At the lower end of a hand-sized homogeniser, this part joins the motor to the tool and lines up their shafts at 30,000 rpm; 2,000 are made a year. Going down from the motor's face, which has a 10.96 mm pilot 1.5 mm high and two M2 threads 8.5 mm either side of the axis, a 10 mm coupling spins between 6 and 24 mm, and the tool's 12 mm tube must stop at 28 mm, where its 9 mm bearing lies flush with its end and a 4 mm shaft with a snap ring of about 5 mm and, above it, a cross pin 6 mm long passes on up. Two plastic half shells grip the part with a 2 mm wall and a 24 mm opening between 11 and 13 mm, and a 3.25 mm peg at 6 mm stops it turning; it hangs through a 29 mm hole, and the tube is released with one M4 set screw.

Alignment at 30,000 rpm calls for bores cut true to each other, so the nose is turned, from aluminium 6061 to keep the handle light.

From above, an 11 mm bore centres the motor's pilot and gives the coupling 0.5 mm all round. From below, a 12.1 mm socket takes the tube. Between them stands a 2 mm lip with a 7.6 mm opening: it stops the tube, keeps the 9 mm bearing in and lets shaft, snap ring and cross pin pass, the pin with 0.8 mm to spare at each end.

The outside is 28 mm, which fits the 29 mm hole, and tapers to 23.5 mm at the lower end. A groove of 24 mm diameter, 2.4 mm wide, takes the shells' wall.

The motor's screws sit in deep 4 mm counterbores, so M2 x 16 reaches 3 mm into the threads. These counterbores leave only 0.45 mm of metal beside the tube's socket, and almost none at its chamfered mouth. The M4 set screw is therefore placed at right angles to them, in full material.

The part in build123d (millimetres):

```python
"""Nose. z points up, and the motor's face lies at z = 102."""

import math
from build123d import *

SUB = Mode.SUBTRACT
TOOL_D = 12
BODY_LOW = 89
BODY_T = 2
MOTOR_Z = 102
MOTOR_SCREW = 8.5
NOSE_LOW, TUBE_END, NOSE_WAIST, NOSE_NECK, NOSE_SEAT, NOSE_LOCK, NOSE_PEG = 62, 74, 76, 24, 89, 66, 96
NOSE_OUT = [(23.5, NOSE_LOW), (28, 80), (28, BODY_LOW - 0.1), (NOSE_NECK, BODY_LOW - 0.1), (NOSE_NECK, BODY_LOW + BODY_T + 0.3), (28, BODY_LOW + BODY_T + 0.3), (28, MOTOR_Z - 0.5), (27, MOTOR_Z)]
NOSE_IN = [(TOOL_D + 0.9, NOSE_LOW), (TOOL_D + 0.1, NOSE_LOW + 0.4), (TOOL_D + 0.1, TUBE_END), (7.6, TUBE_END), (7.6, NOSE_WAIST), (11, NOSE_WAIST), (11, MOTOR_Z)]


def tan(degrees):
    return math.tan(math.radians(degrees))


def turn(outside, inside=None, mode=Mode.ADD):
    """A body of revolution about z from its (diameter, z) corners, outside and inside, each listed upward."""
    inside = inside or [(0, outside[0][1]), (0, outside[-1][1])]
    if inside[0][0] == 0 and inside[0][1] != outside[0][1]:
        inside = [(0, outside[0][1]), *inside]
    corners = list(dict.fromkeys((d / 2, z) for d, z in [*outside, *inside[::-1]]))
    with BuildPart(mode=Mode.PRIVATE) as ring:
        with BuildSketch(Plane.XZ):
            Polygon(*corners, align=None)
        revolve(axis=Axis.Z)
    add(ring.part, mode=mode)


def post(d, root, tip, draft=0, at=(0, 0), mode=Mode.ADD):
    """A round boss or hole that is d across at the height root and narrows toward tip."""
    ends = sorted([(d, root), (d - 2 * abs(tip - root) * tan(draft), tip)], key=lambda end: end[1])
    with Locations(at):
        turn(ends, mode=mode)


def radial(degrees, z):
    """Turns z outward, toward that side, at that height."""
    return Rot(0, 0, degrees) * Pos(0, 0, z) * Rot(0, 90, 0)


with BuildPart() as nose:
    turn(NOSE_OUT, NOSE_IN)
    for s in (-1, 1):
        post(2.2, NOSE_LOW, MOTOR_Z, at=(s * MOTOR_SCREW, 0), mode=SUB)
        post(4, NOSE_LOW, NOSE_SEAT, at=(s * MOTOR_SCREW, 0), mode=SUB)
    with Locations(radial(90, NOSE_LOCK)):
        post(4, 0, 15, mode=SUB)
    with Locations(radial(90, NOSE_PEG)):
        post(3.3, 0, 15, mode=SUB)

result = nose.part
```
